A lifting shroud, 414 × 250 mm with 6 mm corner radii, rises 600 mm through a cabinet's roof at up to 200 mm/s. The opening in the 2 mm steel roof is 420 × 256 mm and has the same centre, so 3 mm stay open along the sides, and 4.7 mm at the corners, where the opening has a radius of 5 mm. Something has to close that gap against cardboard dust and drips at every height of the shroud, without scratching its powder coat or loading the lift noticeably. It may use the roof's underside, where 40 mm are free round the opening. We build 200 cabinets a year.

The gap is the same at every height, so a flat frame of rubber can close it with its own inner edge. NBR sheet 1 mm thick is soft on the coating and stands the grease that a lift may leave. It is laser-cut in one piece, with no joint at the corners.

The inner edge measures 411 × 247 mm and so presses 1.5 mm into the shroud on each side. It needs that for the play of the parts: the cabinet can stand 0.5 mm off in its screw holes, the lift's mast 0.75 mm and its carriages 0.3 mm in theirs, and a folded shroud of this size is easily another 0.5 mm out. Together that is 2.05 mm, which would still leave up to 0.55 mm open on one side. We therefore ask the cabinet's designer to have the cabinet shifted until the gap is even, before its screws are tightened. Its 0.5 mm then takes up part of the 1.05 mm of mast and carriages, and 0.55 mm is left. With the shroud's own 0.5 mm that makes 1.05 mm, so the lip still presses by 0.45 mm where the gap is widest, and the frame must be bonded true to the opening within that. An edge that pressed in by only 0.4 mm would leave 0.65 mm open there. The inner corners have a radius of 4.5 mm and follow the shroud's with the same pressure.

Outside, the frame is 454 × 290 mm. That gives 17 mm of width to bond to the roof, while 4.5 mm reach past the steel edge, and 6.2 mm at the corners. So thin a lip bends, which drags with some 50 N, or 2% of the 2600 N that the lift's drive gives. It does fold over, with a short tug, when the shroud changes direction, and its 1 mm finds room even where the gap is narrowest, at 1.95 mm. A lip 2 mm thick that reached only 3.4 mm past the steel would hardly fold over, but would be squeezed by 12% instead. With rubber of 4 N/mm² and 1.32 m of edge, that would press with 1.2 kN. At a friction of 0.5 it would drag with up to some 600 N, nearly a quarter of what the drive gives.

The model, in CadQuery:

```python
"""Roof wiper. Under the roof; its inner edge sweeps the lift's shroud, and is drawn free."""

import cadquery as cq

ROOF_CUT = (-135, 285, 256)  # from x, to x, width: the lift's head passes here
SHROUD_GAP = 3
SHROUD_T = 3
SHROUD_L = ROOF_CUT[1] - ROOF_CUT[0] - 2 * SHROUD_GAP
SHROUD_W = ROOF_CUT[2] - 2 * SHROUD_GAP
WIPER_W = 20
WIPER_T = 1  # thin enough to bend, and to fold over within the gap
WIPER_TIGHT = 1.5  # more than the play that is left once the cabinet is set to an even gap

wiper = (
    cq.Workplane("XY")
    .box(SHROUD_L + 2 * WIPER_W, SHROUD_W + 2 * WIPER_W, WIPER_T, centered=(True, True, False))
    .edges("|Z")
    .fillet(10)
)
opening = (
    cq.Workplane("XY")
    .box(SHROUD_L - 2 * WIPER_TIGHT, SHROUD_W - 2 * WIPER_TIGHT, WIPER_T, centered=(True, True, False))
    .edges("|Z")
    .fillet(2 * SHROUD_T - WIPER_TIGHT)
)

result = wiper.cut(opening)
```
